A key on top of a robot vacuum cleaner passes a finger's press to a small switch below. We need 60,000 a year. Heights are from the top of the switch's button at rest.

1. The button is 3.5 mm across, under the middle of the key. It takes 1.6 N and travels 0.25 mm.
2. A fixed plate lies from 2.3 to 3.5 mm above the button. The key shows through its opening of 24.4 x 20.4 mm, with corners of 2.7 mm radius.
3. Below the plate there is room for 29 x 31 mm.
4. The key can't fall out when the robot is turned over.
5. A finger finds it without looking, and a press near an edge also works the switch.

The cap is 24 x 20 mm, which leaves 0.2 mm all round in the opening, and stands 1 mm above the plate. A flange 1.2 mm wider on every side traps it from below. It rests 0.3 mm under the plate, so the key sits on its switch and never jams against the plate.

That gap also settles the height. When an edge is pressed, the far flange first rises 0.3 mm and then becomes the pivot. The pressed edge sinks about 0.75 mm before the switch has moved its 0.25 mm, and is still above the plate.

It is moulded in ABS, hollow, with a 1.5 mm top and 1.4 mm walls. A 2.4 mm stem in the middle meets the button. The gate is on the flange, where nobody sees its mark. The top edge is rounded by 0.8 mm for the finger.

The part in build123d (millimetres):

```python
"""Middle key. z counts from the floor under the robot; the top of the switch's button at rest is at z = 82.5."""

import math
from build123d import *

DRAFT = 1
RIB_DRAFT = 0.6
TOP = 86
INLAY = 1.2
KEY_TOP = 87
KEY_PLAY = 0.3
KEY_L, KEY_W, SIDE_KEY_L, SIDE_KEY_TIP, SIDE_KEY_W = 24, 20, 23, 12, 18
KEY_BOARD_TOP = 77.5
TACT_H = 5


def outline(*points):
    """A face through the points. A third number is the radius of the arc that leads to its point."""
    with BuildSketch() as sketch:
        with BuildLine():
            for a, b in zip(points, points[1:] + points[:1]):
                RadiusArc(a[:2], b[:2], b[2]) if len(b) > 2 else Line(a[:2], b[:2])
        make_face()
    return sketch.face()


def rounded(face, radius):
    return face.fillet_2d(radius, face.vertices()) if radius else face


def rect(x0, x1, y0, y1, radius=0):
    return rounded(outline((x0, y0), (x1, y0), (x1, y1), (x0, y1)), radius)


def drafted(face, root, tip, draft=DRAFT):
    """The face at height root, drawn to height tip and narrowing on the way."""
    way = Vector(0, 0, tip - root)
    face = Pos(0, 0, root) * (face if face.normal_at().dot(way) > 0 else -face)
    return Solid.extrude_taper(face, way, draft) if draft else Solid.extrude(face, way)


def post(at, root, tip, d, draft=RIB_DRAFT):
    """A round boss or core, d across at its tip."""
    plane, high = Plane((*at, root), x_dir=(1, 0, 0), z_dir=(0, 0, tip - root)), abs(tip - root)
    return Solid.make_cone(d / 2 + high * math.tan(math.radians(draft)), d / 2, high, plane) if draft else Solid.make_cylinder(d / 2, high, plane)


def cut(*solids):
    add(list(solids), mode=Mode.SUBTRACT)


def key_plan(middle, grow=0):
    """The middle key is rectangular; a side key tapers toward +y."""
    if middle:
        return rect(-KEY_L / 2 - grow, KEY_L / 2 + grow, -KEY_W / 2 - grow, KEY_W / 2 + grow, 2.5 + grow)
    wide, tip, y = SIDE_KEY_L / 2 + 1.35 * grow, SIDE_KEY_TIP / 2 + 0.75 * grow, SIDE_KEY_W / 2 + grow
    return rounded(outline((-wide, -y), (wide, -y), (tip, y), (-tip, y)), 2.2 + grow)


middle = True

seat = TOP - INLAY - KEY_PLAY  # the key rests on its switch, clear of the plate
with BuildPart() as cap:
    add(drafted(key_plan(middle), seat, KEY_TOP, 0))
    fillet(cap.edges().group_by(Axis.Z)[-1], 0.8)
    add(drafted(key_plan(middle, 1.2), seat - 1.1, seat, 0))  # flange
    cut(drafted(key_plan(middle, -1.4), seat - 1.1, KEY_TOP - 1.5, 0))
    add(post((0, 0), KEY_TOP - 1.5, KEY_BOARD_TOP + TACT_H, 2.4))

result = cap.part
```
